Two plug pairs join the cables in a robot's elbow, and just behind them a clip must hold the 7 mm bundle that twists through the next joint. Hold all three with one piece.

Datum: the forearm's axis, in the plane where two M5 posts end. y is sideways, z up, x backward.
- Posts: y = ±18, z = 30.
- Plugs: panel housings, on end, centred at z = 34. One needs a 7.3 × 22.3 mm opening at y = −7, the other 7.3 × 25.3 mm at y = 7.
- Clip: seated on a face at y = 27 that looks toward the axis, with an M5 screw at x = 43, z = 28 and a nut behind.

A rear cover fits over it. Inside, its crown is round, centred 7 mm above the axis, with a radius of 52 mm at x = 26 and 46 mm at x = 51. Someone parting the plugs may tug the clip with 30 N. 300 a year.

The plugs need a wall across the axis and the clip a face along it, so one sheet with one square bend does both. It is 2 mm DC01, laser cut, bent to a 2 mm inner radius and zinc plated.

The wall is 32 mm high. The two openings leave 6.7 mm of steel between them, and two 5.5 mm holes take the post screws.

The leg runs back to x = 51, which leaves 8 mm beyond the clip's screw. It is only 24 mm wide, with its top at z = 42. At the wall's full height, z = 50, its rear corner would lie about 52 mm from the crown's centre, where the cover leaves 46 mm; as drawn it lies at 45 mm.

A 30 N tug at 43 mm from the wall bends the leg by 30 × 43 / (24 × 2² / 6) = 81 MPa, which this soft steel stands.

CAD program (CadQuery, mm):

```python
"""Elbow plug bracket. Here x runs forward, and the posts end at x = -27; y and z are as in the brief."""

import math
import cadquery as cq

CLEAR = {3: 3.4, 4: 4.5, 5: 5.5, 6: 6.6, 8: 9, 12: 13.5}
BENT_T, BEND_R = 2, 2  # sheet of the guards and brackets, and the inner radius of their bends
PLUG_CUTOUTS = {"Mini-Fit 2x4": (18.4, 10), "Micro-Fit 2x9": (28.3, 7.3), "DF11 32": (34.4, 5.4), "Micro-Fit 2x7": (22.3, 7.3), "Micro-Fit 2x8": (25.3, 7.3)}  # their panel housings latch in these
WRIST_PLUGS = {"wrist power": ("Micro-Fit 2x7", -7), "wrist signal": ("Micro-Fit 2x8", 7)}  # housing and y
ELBOW_BRACKET, ELBOW_BRACKET_POST, WRIST_PLUG_Z, J4_CLIP_AT = (50, 32), 50, 34, (-70, 28)
J4_POST_X = 67
J4_POST = 40
SMALL_PLATE_T = 4
J4_MOTOR_X = J4_POST_X - J4_POST - SMALL_PLATE_T

ELBOW_POST_THREADS = [(30, -18), (30, 18)]  # z and y, M5


def elbow_bracket_sheet():
    """Its wall holds the wrist's two plug pairs, and its leg the clip behind J4."""
    w, h = ELBOW_BRACKET
    x = J4_MOTOR_X - ELBOW_BRACKET_POST
    bend_x, bend_y, outer = x - BENT_T - BEND_R, w / 2, BENT_T + BEND_R
    u, v = bend_x - J4_CLIP_AT[0], WRIST_PLUG_Z - J4_CLIP_AT[1]
    bottom, top = WRIST_PLUG_Z - h / 2, WRIST_PLUG_Z + h / 2

    wall = (
        cq.Workplane(cq.Plane(origin=(x, 0, WRIST_PLUG_Z), xDir=(0, 1, 0), normal=(-1, 0, 0)))
        .polyline([(w / 2, h / 2), (-w / 2, h / 2), (-w / 2, -h / 2), (w / 2 - 8, -h / 2), (w / 2, -h / 4)])
        .close()
    )
    for housing, y in WRIST_PLUGS.values():
        length, width = PLUG_CUTOUTS[housing]
        wall = wall.moveTo(y, 0).rect(width, length)
    wall = (
        wall.pushPoints([(y, WRIST_PLUG_Z - z) for z, y in ELBOW_POST_THREADS])
        .circle(CLEAR[5] / 2)
        .extrude(BENT_T)
    )
    for y, z, radius in [(-w / 2, bottom, 3), (-w / 2, top, 6), (w / 2 - 8, top, 3)]:
        corner = cq.selectors.NearestToPointSelector((x - BENT_T / 2, y, z))
        wall = wall.edges("|X").edges(corner).fillet(radius)

    c = math.sqrt(0.5)
    bend = (
        cq.Workplane("XY", origin=(bend_x, bend_y, bottom))
        .moveTo(outer, 0)
        .threePointArc((outer * c, outer * c), (0, outer))
        .lineTo(0, BEND_R)
        .threePointArc((BEND_R * c, BEND_R * c), (BEND_R, 0))
        .close()
        .extrude(h * 3 / 4)
    )

    leg = (
        cq.Workplane(cq.Plane(origin=(bend_x, bend_y + outer, WRIST_PLUG_Z), xDir=(-1, 0, 0), normal=(0, -1, 0)))
        .moveTo((u + 8) / 2, h / 8)
        .rect(u + 8, h * 3 / 4)
        .moveTo(u, v)
        .circle(CLEAR[5] / 2)
        .extrude(BENT_T)
        .edges("|Y")
        .edges("<X")
        .fillet(3)
    )
    return wall.union(bend).union(leg)


result = elbow_bracket_sheet()
```
